Sets the span of a pneumatic servo by moving a slider along a sheet-metal frame. Distances run inward from the frame's outer face on the spanner's side.

- Near wall: 0 to 0.9, hole 3.1 mm.
- Far wall: 27.6 to 28.5, hole 2.5 mm.
- Slider: two legs tapped M3, 9.6 mm apart over their outsides. Its middle travels from 8.9 to 20.9. It is in the frame before this part goes in.
- A wave washer, 0.5 mm high when fitted, sits on the near wall's outside and presses with 20 N to stop creep.
- A spring pulls on the slider with up to 7 N.
- Turned with an 8 mm spanner; it may turn but not shift lengthwise.

The screw must turn in two walls and drive a slider between them. I turn it from 7.94 mm hexagon bar, so the head needs no milling; the head is 5.6 mm long. The steel is free-cutting stainless.

Measured from under the head, the M3 thread runs from 4.5 to 27.1 mm. The slider's outer faces reach 4.6 and 26.2 mm, so both legs stay on thread at either end of travel. The thread stops 1 mm short of the far wall and can't jam on it.

The tip is 2.4 mm. It passes through the slider's tapped legs on the way in, then runs in the far wall's 2.5 mm hole. Just beyond that wall is a groove of 1.9 mm for a standard clip. Clip and head hold the screw lengthwise, and the wave washer takes up the play.

The model, in build123d:

```python
"""Span screw. z = 0 under the head."""

from build123d import *

SHEET = 0.91
LEAD_IN = 0.3
BRIDGE_X = -7
FRAME_END = 20.6
HEX_AF = 7.938
SPAN_HEAD = 5.6
SPAN_THREAD = 3
SPAN_TIP_D = 2.4
SPAN_TIP_X = -10
WAVE = 0.5
SPAN_CLIP = (1.9, 4.5, 0.5)
SPAN_LEN = FRAME_END + WAVE - SPAN_TIP_X
SPAN_GROOVE = FRAME_END + WAVE - BRIDGE_X + SHEET
SPAN_THREAD_END = FRAME_END + WAVE - BRIDGE_X - 1
UP = (Align.CENTER, Align.CENTER, Align.MIN)
CUT = Mode.SUBTRACT


def outline(*corners):
    """A polygon from corners (x, y) or (x, y, radius)."""
    turn = sum(a[0] * b[1] - a[1] * b[0] for a, b in zip(corners, corners[1:] + corners[:1]))
    with BuildSketch() as sketch:
        Polygon(*[c[:2] for c in corners][::1 if turn > 0 else -1], align=None)
        for x, y, *radius in corners:
            if radius:
                fillet(sketch.vertices().sort_by_distance((x, y, 0))[0], radius[0])
    return sketch.sketch


def barrel(d, z0, z1, mode=Mode.ADD):
    with Locations((0, 0, z0)):
        Cylinder(d / 2, z1 - z0, align=UP, mode=mode)


def hexagon(af, z0, z1):
    """A length of hexagon bar with its corners turned off at both ends."""
    with BuildPart() as bar:
        with BuildSketch(Plane.XY.offset(z0)):
            RegularPolygon(af / 2, 6, major_radius=False)
        extrude(amount=z1 - z0)
        r, step = af / 2 - 0.1, af / 10
        revolve(Plane.XZ * outline((0, z0), (r, z0), (r + step, z0 + step * 0.6), (r + step, z1 - step * 0.6), (r, z1), (0, z1)), Axis.Z, mode=Mode.INTERSECT)
    return bar.part


def rims(part, *circles):
    """The circular edges (diameter, z) of a turned piece."""
    return [e for e in part.edges().filter_by(GeomType.CIRCLE) for d, z in circles if abs(e.radius - d / 2) < 1e-4 and (e.arc_center - Vector(0, 0, z)).length < 1e-4]


with BuildPart() as screw:
    add(hexagon(HEX_AF, -SPAN_HEAD, 0))
    barrel(SPAN_THREAD, 0, SPAN_THREAD_END)
    chamfer(rims(screw, (SPAN_THREAD, SPAN_THREAD_END)), LEAD_IN)
    barrel(SPAN_TIP_D, 0, SPAN_LEN)
    barrel(SPAN_TIP_D, SPAN_GROOVE, SPAN_GROOVE + SPAN_CLIP[2] + 0.1, CUT)
    barrel(SPAN_CLIP[0], 0, SPAN_LEN - LEAD_IN)  # groove for E-clip DIN 6799 1.9
    chamfer(rims(screw, (SPAN_TIP_D, SPAN_LEN)), LEAD_IN)

result = screw.part
```
